- Closes the service opening in a mower deck, between the blade below and the alternator belt above.
- Datum: the blade shaft's axis and the deck's underside; y runs to the rear.
- Opening: 206 mm wide, from y −114 to 266 mm, its rear corners cut off from (±103, 246) to (±36, 266).
- M6 weld nuts on the deck at x ±115 mm and y −100, 65 and 230 mm.
- Curved baffles are welded under the deck in front and at the rear, with an inner radius of 279 mm about the blade shaft's axis.
- The blade hub, 40 mm in diameter, turns through this part. It comes off before the belt is changed.
- The lowest pulley screw ends 6 mm above the datum; the blade's wings pass more than 40 mm below it.
- Stones and wet grass strike from below at up to 88 m/s.
- Removed whenever the belt is changed.
- 600 a year.

Everything above ends clear of the deck's underside, so the cover can be a flat sheet. I cut it by laser from 3 mm S235, brush the edges that a hand meets and powder-coat it. Steel dents under a stone where a thin plastic sheet could crack.

The sheet is 252 mm wide and 399 mm long. It laps the opening by 23 mm at the sides, where the bolts sit, and by 12 mm in front. At the rear it follows the opening's slanted corners with about 6 to 8 mm of lap. More would not fit there: the sheet already comes within 3.5 mm of the rear baffle.

Six 6.6 mm holes match the nuts. They leave 0.6 mm of play for the welded positions, and once the hub is off, the cover comes away with one spanner from below. Stones from below press it up against the deck and do not pull on the bolts.

The hub passes through a 46 mm hole. The 3 mm gap all round allows for tolerance in the engine's position and lets little grass through to the belt.

The model, in FreeCAD:

```python
"""Belt cover. Its underside is at z = 0; its top, at z = 3, lies against the deck's underside."""

import FreeCAD as App
import Part
from FreeCAD import Vector

SHEET = 3
EDGE_BREAK = 0.3  # brushed onto the cut edges of open sheets that are too long for the tumbler
CLEAR = {3: 3.4, 4: 4.5, 5: 5.5, 6: 6.6, 8: 9, 10: 11, 12: 13}  # clearance holes
HUB_D = 40
HATCH_BOLTS = [(x, y) for x in (-115, 115) for y in (-100, 65, 230)]  # of the belt cover


def mirrored(half):
    return half + [(-u, v, radius) for u, v, radius in half[::-1]]


def prism(start, end, points):
    """An upright prism on a polygon through (u, v, radius), with its corners rounded."""
    corners = [Vector(u, v, start) for u, v, radius in points]
    solid = Part.Face(Part.makePolygon(corners + corners[:1])).extrude(Vector(0, 0, end - start))
    for u, v, radius in points:
        middle = Vector(u, v, (start + end) / 2)
        corner = [e for e in solid.Edges if e.CenterOfMass.distanceToPoint(middle) < 0.01]
        solid = solid.makeFillet(radius, corner)
    return solid


def holes(sheet, start, end, diameter, spots=((0, 0),)):
    return sheet.cut([Part.makeCylinder(diameter / 2, end - start + 2, Vector(x, y, start - 1)) for x, y in spots])


def break_edges(sheet, thickness):
    """Breaks the cut edges on both sides of a flat sheet, but for those of its round holes."""
    edges = [e for e in sheet.Edges if e.BoundBox.ZLength < thickness / 2 and not e.isClosed()]
    return sheet.makeChamfer(EDGE_BREAK, edges)


brushed = True

cover = prism(0, SHEET, mirrored([(126, -126, 8), (126, 244, 6), (40, 273, 30)]))
cover = holes(cover, 0, SHEET, HUB_D + 6)
cover = holes(cover, 0, SHEET, CLEAR[6], HATCH_BOLTS)
if brushed:
    cover = break_edges(cover, SHEET)

result = cover
Part.show(result)
```
